Heat lengthens the beam, so its last foot must slide on its seat without steel rubbing on steel. Design the layer between them.

Datum is the foot's centre. Foot and seat are both 440 x 166 mm steel plates with a 290 x 90 mm window in the middle; the seat's top face is ground. The foot moves 8 mm each way along its length. Four 28 mm bushes, fixed to the foot at 185 mm along and 45 mm across from the centre, pass down into slots in the seat. Their collars leave 1.2 mm between the plates for the layer and its play.

The foot presses with up to 5 kN. The seat is greased, at 5 to 40 °C. The layer must not creep out. Twenty a year.

A thin plastic sheet on the greased seat is enough here. The 5 kN spreads over about 42,000 mm², only 0.12 MPa. I choose acetal, which slides well on ground steel, cut from 1 mm sheet. That leaves 0.2 mm of play under the collars.

The sheet has the foot's outline, 440 x 166 mm, and the same 290 x 90 mm window, since there is nothing to support there.

The bushes hold it. Its four holes are 28.6 mm round, 0.3 mm clear of each bush all round, so the liner travels with the foot and slides on the seat. Slots like the seat's would leave it free to wander. It needs no glue or screws, and a worn one can be exchanged once the foot is lifted.

The model, in CadQuery:

```python
"""End liner. The bushes take it along with the end foot, over the seat's ground and greased face"""

import cadquery as cq

SEAT_L = 440
END_WINDOW = (290, 90)
LINER_T = 1
SIDE_PLAY = 0.3
SEAT_BUSH_D = 28
PAD_W = 166


def four(x, y, centre=(0, 0)):
    return [(centre[0] + i * x, centre[1] + j * y) for i, j in ((-1, -1), (1, -1), (1, 1), (-1, 1))]


END_SEAT_BOLTS = four(185, 45)

length = SEAT_L
width = PAD_W
thickness = LINER_T
radius = 5
window = END_WINDOW

# foot and seat are open here too
opening = cq.Workplane("XY").rect(*window).extrude(thickness).edges("|Z").fillet(15)

result = (
    cq.Workplane("XY")
    .rect(length, width)
    .extrude(thickness)
    .edges("|Z")
    .fillet(radius)
    .cut(opening)
    .faces(">Z")
    .workplane(origin=(0, 0, 0))
    .pushPoints(END_SEAT_BOLTS)
    .hole(SEAT_BUSH_D + 2 * SIDE_PLAY)
)
```
